This lift-out container of a robot vacuum must hold 300 ml and 50 g of dirt, and pass filtered air down to a fan; 200,000 a year. Heights are from the floor, x and y from the robot's centre: it hangs in an opening 104.8 mm wide, y −26.4 to 88.4, in a deck at 64.5, under a lid at 66, with finger wells from x = ±54.5 outward at y 5 to 29. Screw heads below reach 14.3, and behind y = 19 a fan housing rises to 29, topped at (0, 60) by a foam ring, 38 x 50 mm and 5 thick, to be squeezed by a third. An inlet duct at (0, −11), round-ended, 62.4 x 7.4 mm at height 16 and 62 x 7 at its top at 36, enters from below, and a felt disc of 63.8 x 1.5 mm is held by a soft ring on a 64 mm collar.

The fan housing takes the rear floor, so the tray is stepped: deep in front, with its underside at 16, and shallow behind, at 32.4. Together the two parts hold about 350 ml. Below the duct's outlet there are about 60 ml, enough for 50 g of sand.

ABS walls of 1.5 mm keep it light. A chimney rises round the duct to 36 with about 0.2 clearance, so dirt lying below that height can't run out, and its flared foot finds the duct as the tray is lowered.

At 32.4 the floor squeezes the 5 mm foam to 3.4. The floor there is 2.2 thick, so that it stays flat over the seal. The felt lies on a collar at 39, on ribs that cross above the fan's opening and leave the air a way to it.

A flange hangs the tray on the deck, and two ears reach 7.5 mm over the finger wells.

CAD program (CadQuery, mm):

```python
"""Dust tray."""

from math import radians, tan
import cadquery as cq

WALL = 2
THIN = 1.5
RIB = 1.2
DRAFT = 0.6
RUN = 0.2
Z_TOP = 68
Z_LID = Z_TOP - WALL
Z_DECK = Z_LID - THIN
HOOK_Y = 17
EAR = (7, 18)
SLOT_Y = -11
SLOT_L = 63
SLOT_W = 8
FUNNEL = 1.5
Z_CHIMNEY = 36
DUCT = RIB - FUNNEL
TRAY_W, TRAY_Y, TRAY_R, TRAY_STEP, TRAY_FLANGE = 104, (-26, 88), (15, 40), 17, 3
Z_TRAY, Z_SHELF, Z_LAND = 16, 32.4, 34.6
FAN = (0, 60)
FILTER = (0, 51.5)
FILTER_D = 64
Z_FILTER = 39
SEAL_D = (38, 50)


def lean(height, draft=DRAFT):
    return abs(height) * tan(radians(draft))


def at(x, y, z):
    return cq.Workplane("XY", origin=(x, y, z))


def tray_outline(grow=0):
    return (
        cq.Sketch()
        .push([(0, (TRAY_Y[0] + TRAY_Y[1]) / 2)])
        .rect(TRAY_W + 2 * grow, TRAY_Y[1] - TRAY_Y[0] + 2 * grow)
        .reset()
        .vertices("<Y")
        .fillet(TRAY_R[0] + grow)
        .reset()
        .vertices(">Y")
        .fillet(TRAY_R[1] + grow)
        .reset()
    )


def slot_pad(grow, z0, z1, draft=DRAFT):
    """The slot's outline, true at z0 and drawn in by the draft toward z1."""
    return (
        at(0, SLOT_Y, z0)
        .slot2D(SLOT_L + 2 * grow, SLOT_W + 2 * grow)
        .extrude(z1 - z0, taper=draft)
    )


def tray_body(wall):
    """The tray's outside (0) or its room: deep round the chimney, shallow over the fan."""
    step = (
        at(0, TRAY_STEP - wall + 50, Z_TRAY)
        .rect(2 * TRAY_W, 100)
        .extrude(Z_SHELF + wall - Z_TRAY, taper=DRAFT)
    )
    return (
        at(0, 0, Z_DECK)
        .placeSketch(tray_outline(-wall))
        .extrude(Z_TRAY + wall - Z_DECK, taper=DRAFT)
        .faces("<Z")
        .edges()
        .fillet(2.5 - wall)
        .cut(step)
    )


def make_dust_tray():
    flange = at(0, 0, Z_DECK).placeSketch(tray_outline(TRAY_FLANGE)).extrude(Z_LID - Z_DECK)
    ears = (
        at(0, HOOK_Y, Z_DECK)
        .rect(TRAY_W + 2 * (TRAY_FLANGE + EAR[0]), EAR[1])
        .extrude(Z_LID - Z_DECK)
        .edges("|Z")
        .fillet(4)
    )
    mouth = at(0, 0, Z_DECK).placeSketch(tray_outline(-THIN)).extrude(Z_LID - Z_DECK)
    tray = tray_body(0).union(flange).union(ears).cut(tray_body(THIN)).cut(mouth)

    # Chimney: its funnel finds the mouth and slips over it, and its height keeps the dirt from falling back
    tray = (
        tray.union(slot_pad(DUCT + RUN + THIN, Z_TRAY + THIN, Z_CHIMNEY))
        .cut(slot_pad(DUCT + RUN, Z_TRAY, Z_CHIMNEY))
        .cut(slot_pad(DUCT + RUN + 1, Z_TRAY, Z_TRAY + RIB, 45))
    )

    # Filter collar, its floor a stiff land over the fan seal; the ribs under the felt all lead to the fan's opening
    collar_h = Z_FILTER - Z_SHELF - THIN
    collar = (
        at(*FILTER, Z_SHELF + THIN)
        .circle(FILTER_D / 2 + lean(collar_h))
        .extrude(collar_h, taper=DRAFT)
    )
    seat = (
        at(*FILTER, Z_FILTER)
        .circle(FILTER_D / 2 - THIN)
        .extrude(Z_LAND - Z_FILTER, taper=DRAFT)
    )
    opening = at(*FAN, Z_SHELF).circle(SEAL_D[0] / 2).extrude(Z_LAND - Z_SHELF, taper=DRAFT)
    tray = tray.union(collar).cut(seat).cut(opening)

    ribs = cq.Workplane("XY")
    for turn in (30, 90, 150):
        ribs = ribs.add(
            at(*FAN, Z_LAND)
            .transformed(rotate=(0, 0, turn))
            .rect(2 * FILTER_D, THIN)
            .extrude(Z_FILTER - Z_LAND, taper=DRAFT)
        )
    ribs = ribs.combine().intersect(
        at(*FILTER, Z_LAND).circle((FILTER_D - THIN) / 2).extrude(FILTER_D / 2)
    )
    return tray.union(ribs)


result = make_dust_tray()
```
